- Purpose: fix the battery socket under a drone's tail, where a hand plugs and unplugs it at every flight.
- Quantity: 10 a year.
- Datum: frame centre on the frame's flat underside, y forward, z up, mm.
- Socket: XT60E-M, body 15.6 x 8 x 16 long, ears 27 wide and 2.5 thick, two 2.2 x 9.5 tapping screws 21 apart. Mating face at y -90, looking rearward, axis at z -4.4. Two 4 mm leads are already soldered to its front end, and their other ends to the power board in the frame.
- Frame: M3 bolts from below at (±12.5, -70), whose heads bear at z -4; 4.4 pilot holes at (±13, -76).
- Room: between tray walls 48 apart; the pack's top is at z -9.9.

The socket arrives with its leads on, so it can't be threaded through a hole. The holder is a block, 47.4 x 19 x 9.6 mm, with a pocket open on top: the socket drops in, and the frame closes the pocket. With a 1.2 mm floor the block still clears the pack by 0.3 mm.

Plugging in pushes the ears against a seat that stands 3.5 mm out at the rear. Unplugging pulls on the two tapping screws, in 1.8 mm pilots 9 mm deep. Ahead of the socket the pocket narrows to 12.8 mm, which backs up the body and leaves way for the leads.

Recesses from below leave 4 mm under the bolt heads. Two 3.8 mm pegs hold the block in place while it is bolted.

It is printed solid in PLA, underside on the bed, so the pocket needs no support; only the two bolt seats do.

The model, in OpenSCAD:

```openscad
/* Plug holder. Carries the battery socket under the rear nose. Its pocket is open on top, so that it takes the socket with the leads on.
Here z = 0 is the holder's underside, 9.6 below the frame's; x and y are the frame's. */

$fn = 96;

eps = 0.01;
SIDES = [1, -1];
FRAME_CLEAR = 3.6;  // ISO 273 coarse, for the bolts that pass several printed layers
BOLT_ROOM = 7.6;
FIT = 0.3;
LEAD_IN = 0.5;
NOSE_BOLT = [12.5, 70];
PEG_H = 3;
PILOT_HOLE = 4.4;
PILOT_D = PILOT_HOLE - 2 * FIT;
HOLDER_PILOTS = [[13, -76], [-13, -76]];
TRAY_W = 52;
TRAY_WALL = 2;
TRAY_REAR = -84;
TRAY_CORNER = 4;
FLANGE_T = 4;
HOLDER_L = 19;
HOLDER_H = 9.6;
HOLDER_FLOOR = 1.2;
XT60_W = 15.6;
XT60_H = 8;
XT60_L = 16;
XT60_STOP = 1.4;
XT60_EARS = 27;
XT60_EAR_T = 2.5;
XT60_EAR_PITCH = 21;
EAR_PILOT = 1.8;
EAR_PILOT_L = 9;
XT60_Y = -90;
REAR_NOSE_BOLTS = [for (s = SIDES) [s * NOSE_BOLT[0], -NOSE_BOLT[1]]];

face = XT60_Y + XT60_EAR_T;

// Stands on z = 0, with a chamfered tip.
module peg(d) {
    hull() {
        translate([0, 0, -eps])
            cylinder(d = d, h = PEG_H - LEAD_IN + eps);
        cylinder(d = d - 2 * LEAD_IN, h = PEG_H);
    }
}

module body() {
    rotate([90, 0, 90])
        linear_extrude(TRAY_W - 2 * TRAY_WALL - 2 * FIT, center = true)
            polygon([
                [TRAY_REAR, 0],
                [TRAY_REAR + HOLDER_L, 0],
                [TRAY_REAR + HOLDER_L, HOLDER_H],
                [TRAY_REAR + TRAY_CORNER, HOLDER_H],
                [TRAY_REAR, HOLDER_H - TRAY_CORNER]
            ]);
    // seat for the socket's ears
    translate([-(XT60_EARS + 2) / 2, face, 0])
        cube([XT60_EARS + 2, TRAY_REAR + TRAY_CORNER - face, HOLDER_H]);
}

module pocket() {
    translate([0, 0, HOLDER_FLOOR])
        linear_extrude(HOLDER_H) {
            translate([0, XT60_Y + XT60_L / 2])
                square([XT60_W + 2 * FIT, XT60_L + 2 * FIT], center = true);
            // the leads' way
            translate([-XT60_W / 2 + XT60_STOP, TRAY_REAR])
                square([XT60_W - 2 * XT60_STOP, HOLDER_L + eps]);
        }
}

difference() {
    body();
    pocket();
    for (s = SIDES)
        translate([s * XT60_EAR_PITCH / 2, face - eps, HOLDER_FLOOR + XT60_H / 2])
            rotate([-90, 0, 0])
                cylinder(d = EAR_PILOT, h = EAR_PILOT_L + eps);
    for (p = REAR_NOSE_BOLTS)
        translate([p[0], p[1], -eps]) {
            cylinder(d = FRAME_CLEAR, h = HOLDER_H + 2 * eps);
            cylinder(d = BOLT_ROOM, h = HOLDER_H - FLANGE_T + eps);
        }
}

for (p = HOLDER_PILOTS)
    translate([p[0], p[1], HOLDER_H])
        peg(PILOT_D);
```
